Behind each group of outlets in a 208 V rack strip, this part encloses the conductors and takes the plugs' push. Datum: C19 middle, cover's front face; y up, depths rearward, mm.
- Socket inserts' feet end 18.9 deep: 31 x 23 at 0, 0; 18.8 x 26 at x ±12.7, y −34.5, −68.5, −102.5. Their partitions, 1.3 thick and as wide as the feet, run on to 27.4 deep: at y 0, and 3.5 above and below the middle of each smaller foot.
- C13 contact bars end 25.4 deep, tails 31.9. Wires 2.5 round at x −9.5, 3 and 9.5, 29.9 deep, run out at the ends.
- Outlet body: posts for 2.9 tapping screws at x −3.25, y −19.2, −83.8, −117.8, ending 22 deep. Latch openings in its floor, 16.5 deep, need closing: 7 x 3.8 at x ±14.7, y −17.5, −51.5, −85.5; 7 x 1.9 at y −118.55; 1.9 x 7 at (±18.55, 0).
- Cover's underside 1 deep, solid past y 15.4 and −120.9.
- Channel 51.2 inside; 4 mm cables pass before its lining, 42.3 deep.
- 150 N push, 100 N pull; V-0; 120,000 a year.

A plug's push arrives here through inserts and contacts, so the floor is the main member: 2.5 mm of PBT-GF30 V0, moulded with a straight pull. Its outer face lies 34.4 mm deep, which leaves 7.9 mm for the cables.

From the floor rise seats that meet the inserts' feet at 18.9 mm, and rests that meet the C13 bars at 25.4 mm beside each clip. Both carry the push straight down. Side rims shroud the conductors, and a low spine stands between two wires. The ends stay open, so the wires run straight through.

Four corner legs, 10 x 2 mm, reach the cover's underside. The three screws then clamp the cover between these legs and the outlet body, and a pull on a locked plug ends in the legs. The screw posts are 5.8 mm across and meet the body's posts.

Small pillars, 0.15 mm clear all round at their foot and, with the draft, 0.27 mm at their tip, fill the latch openings to 0.2 mm below the recess floor, so nothing can be poked through to the wires.

The part in FreeCAD (millimetres):

```python
"""Outlet back. Shrouds the bus wires, holds bosses and contacts in and plugs the latch openings. Its legs bear inside the cover, so that its screws clamp the group there.

x and y are the brief's. The solid's z = 0 is the floor's inner face, 31.9 deep, and z points to the front. FLOOR, BOSS_BACK, BACK_FLOOR and POST_END are heights from the cover's front face."""

import math

import FreeCAD as App
import Part
from FreeCAD import Vector

T = 1
PLAY = 0.2  # between nested sheets, for the powder coat
CLEAR = 3.25
SIDES = (-1, 1)
COLUMN_X, ROW_PITCH = 12.7, 34
ROWS = [-34.5 - i * ROW_PITCH for i in range(3)]
C13_BOSS = (15.8, 23, 4.5)
C13_PITCH = 14
C13_OFFSET = 4
C13_DEEP = 18
C19_BOSS, C19_GROOVE = (28, 20), (36, 28)  # IEC 60320 sheet J, for shrouds to 35.5 x 27.5
C19_PITCH = 13
C13_PINS = [(C13_OFFSET / 2, -C13_PITCH / 2), (C13_OFFSET / 2, C13_PITCH / 2), (-C13_OFFSET / 2, 0)]
LIVE_X = COLUMN_X + C13_OFFSET / 2
C13_PROUD = 1.5
GANG_TOP = ROWS[0] + ROW_PITCH / 2
CUPS_ENDS = (ROWS[2] - ROW_PITCH / 2, GANG_TOP)
WALL = 1.2
DRAFT = 0.5
FLOOR = C13_PROUD - C13_DEEP
BOSS_BACK = FLOOR - 2 * WALL
BOSS_FOOT = 1.5
SEAT_W = 6
LATCH_W = 7
LATCH_T = 1.9
C19_LATCH_END = C19_GROOVE[0] / 2 + 1.5
LATCHES = [(s * LIVE_X, y + ROW_PITCH / 2, LATCH_W, 2 * LATCH_T) for s in SIDES for y in ROWS]
LATCHES += [(s * LIVE_X, CUPS_ENDS[0] + LATCH_T / 2, LATCH_W, LATCH_T) for s in SIDES]
LATCHES += [(s * (C19_LATCH_END - LATCH_T / 2), 0, LATCH_T, LATCH_W) for s in SIDES]
C19_WINDOW = (2 * (C19_LATCH_END + WALL + PLAY), C19_GROOVE[1] + 2 * (WALL + PLAY))
GANG_WINDOW = (CUPS_ENDS[0] - WALL - PLAY, GANG_TOP + PLAY)
BACK_W, BACK_T, BACK_RIB, BACK_LEG = 48, 2.5, 1.6, (10, 2)  # its floor takes the push of a plug
BACK_ENDS = (GANG_WINDOW[0] - 0.8 - BACK_LEG[1], C19_WINDOW[1] / 2 + 0.8 + BACK_LEG[1])
SEAT_YS = [y + s * ((size - BACK_RIB) / 2 + BOSS_FOOT) for y, size in [(0, C19_BOSS[1])] + [(y, C13_BOSS[1]) for y in ROWS] for s in SIDES]
STRIP = 0.8
STRIP_R = 1.6
BAR_H = 6.5
BAR_Y = STRIP_R + STRIP / 2
C13_LEAF = 4
TAIL_L = 13
BARRIER_H = BAR_H + 2  # the partitions of C13 and C19 stand out past the bars
BUS_EARTH = 3
BUS_LIVE = BUS_EARTH + C19_PITCH / 2
BACK_FLOOR = BOSS_BACK - TAIL_L
POST_X = (BUS_EARTH - BUS_LIVE) / 2
POST_D = 5.8
POST_END = -22
POST_Y = ROW_PITCH / 2 + WALL - POST_D / 2  # the last post ends with the wall, inside the cover's window
POSTS = [(POST_X, y + s * POST_Y) for y, s in zip(ROWS, (1, -1, -1))]
SLOPE = math.tan(math.radians(DRAFT))


def block(x, y, width, length, height):
    """A drafted block centred at x, y that narrows from z = 0 to its height, up or down."""
    w, l, h = width / 2, length / 2, abs(height)
    inset = h * SLOPE
    wedge = Part.makeWedge(-w, 0, -l, inset - l, inset - w, w, h, l, l - inset, w - inset)
    wedge.rotate(Vector(0, 0, 0), Vector(1, 0, 0), 90 if height > 0 else -90)
    wedge.translate(Vector(x, y, 0))
    return wedge


low, high = BACK_ENDS
middle, length = (low + high) / 2, high - low
back = block(0, middle, BACK_W, length, -BACK_T)

# Rims, a low spine, and a rest under each C13 clip
rim_x = (BACK_W - BACK_RIB) / 2
parts = [block(s * rim_x, middle, BACK_RIB, length, TAIL_L - 0.5) for s in SIDES]
parts.append(block(POST_X, middle, BACK_RIB, length, TAIL_L - BARRIER_H - 0.5))
rests = [(s * (COLUMN_X + x + C13_LEAF / 2), row + s * y) for s in SIDES for row in ROWS for x, y in C13_PINS]
parts += [block(x, y, BACK_RIB, 2 * BAR_Y + STRIP, TAIL_L - BAR_H) for x, y in rests]

# Seats for the bosses' feet
parts += [block(s * LIVE_X, y, SEAT_W, BACK_RIB, BOSS_BACK - BACK_FLOOR) for s in SIDES for y in SEAT_YS]

# Plugs, up to the grooves' floor
parts += [block(x, y, w - 2 * 0.15, h - 2 * 0.15, FLOOR - PLAY - BACK_FLOOR) for x, y, w, h in LATCHES]

# Legs and screw posts
leg_x, leg_y = (BACK_W - BACK_LEG[0]) / 2, (length - BACK_LEG[1]) / 2
parts += [block(s * leg_x, middle + t * leg_y, *BACK_LEG, -T - BACK_FLOOR) for s in SIDES for t in SIDES]
post_h = POST_END - BACK_FLOOR
parts += [Part.makeCone(POST_D / 2, POST_D / 2 - post_h * SLOPE, post_h, Vector(x, y, 0)) for x, y in POSTS]
back = back.multiFuse(parts)

hole_h = BACK_T + TAIL_L
for x, y in POSTS:
    back = back.cut(Part.makeCone(CLEAR / 2, CLEAR / 2 + hole_h * SLOPE, hole_h, Vector(x, y, -BACK_T)))

result = back.removeSplitter()
Part.show(result)
```
